An overhead vehicle hangs from one driven wheel, which carries a rubber tyre. Design the metal wheel. Widths are measured from its middle plane.

- Shaft seat 21.98 mm, with a 6 x 6 x 25 mm key whose top lies 13.5 mm from the axis.
- A collar and a spacer, both 26 mm across, clamp the hub at ±17.5 mm.
- The tyre is bonded on: inside diameter 136 mm, 36 mm wide, with flanks rising to 164 mm that need metal behind them.
- On one side, screw heads stand 30.5 mm from the axis and reach to 19.8 mm from the middle plane.
- Neighbouring parts leave a clear circle of 169 mm.
- Load 392 N, up to 1.4 kN in an emergency stop; braking torque 30 N m.
- For service a puller must draw the wheel off the shaft.
- Low mass matters. Five a year.

Five a year and a round shape make this a turned piece in 6061, with its keyway broached.

The rim is 41 mm wide: a 36 mm bed for the tyre and a 2.5 mm flange on each side, 164 mm across, that backs the rubber's flanks. The hub and web are only 35 mm wide. That fits between collar and spacer, and leaves 2.3 mm to the screw heads, which the full rim width would hit.

Six 34 mm holes on an 84 mm circle take out 0.5 kg. They leave 8 mm spokes between them and 9 mm under the tyre's bed, and the puller hooks into them. The keyway points at a spoke.

Braking puts 30 / 0.011 = 2.7 kN on the key. On 2.5 mm of height and 19 mm of straight length that is 57 MPa, which 6061-T6 carries. The keyway reaches 13.8 mm, 0.3 mm above the key. The wheel is anodised, with bore and bed masked.

CAD program (FreeCAD, mm):

```python
"""Wheel. A puller hooks into its windows; the spacer then draws off the bearing pressed onto the shaft beyond it, by the inner ring."""

import FreeCAD as App
import Part
from FreeCAD import Vector
from math import cos, radians, sin

FLANGE_D = 164
WHEEL_WIDE = 41
HUB_WIDE = 35
DISH_RS = (61, 64)
RIM_D = 136
RIM_WIDE = 36
WHEEL_WINDOWS, WHEEL_WINDOW_D, WHEEL_WINDOW_R = 6, 34, 42
HUB_BORE = 22
KEY = 6
KEY_DEEP = 3.5
KEYWAY_TO = HUB_BORE / 2 + KEY - KEY_DEEP + 0.3
UP = Vector(0, 0, 1)
DOWN = Vector(0, 0, -1)


def bolt_circle(x, y, d, count=4, first=45):
    return [(x + d / 2 * cos(radians(first + 360 * k / count)), y + d / 2 * sin(radians(first + 360 * k / count))) for k in range(count)]


def block(xs, ys, zs):
    return Part.makeBox(abs(xs[1] - xs[0]), abs(ys[1] - ys[0]), abs(zs[1] - zs[0]), Vector(min(xs), min(ys), min(zs)))


def about(middle, size):
    return middle - size / 2, middle + size / 2


def turned(*profile):
    """Revolves (radius, z) points about Z."""
    points = [Vector(r, 0, z) for r, z in profile]
    face = Part.Face(Part.makePolygon(points + points[:1]))
    return face.revolve(Vector(0, 0, 0), UP, 360)


WHEEL_WINDOW_SPOTS = bolt_circle(0, 0, 2 * WHEEL_WINDOW_R, WHEEL_WINDOWS, 30)

bore, rim, flange, half, hub = HUB_BORE / 2, RIM_D / 2, FLANGE_D / 2, WHEEL_WIDE / 2, HUB_WIDE / 2
side = [(bore, hub - 0.5), (bore + 0.5, hub), (DISH_RS[0], hub), (DISH_RS[1], half), (flange - 0.5, half), (flange, half - 0.5), (flange, RIM_WIDE / 2), (rim, RIM_WIDE / 2)]

part = turned(*side, *[(r, -z) for r, z in side[::-1]])
for x, y in WHEEL_WINDOW_SPOTS:
    part = part.cut(Part.makeCylinder(WHEEL_WINDOW_D / 2, HUB_WIDE, Vector(x, y, hub), DOWN))
part = part.cut(block((0, KEYWAY_TO), about(0, KEY), (-hub, hub)))

result = part
Part.show(result)
```
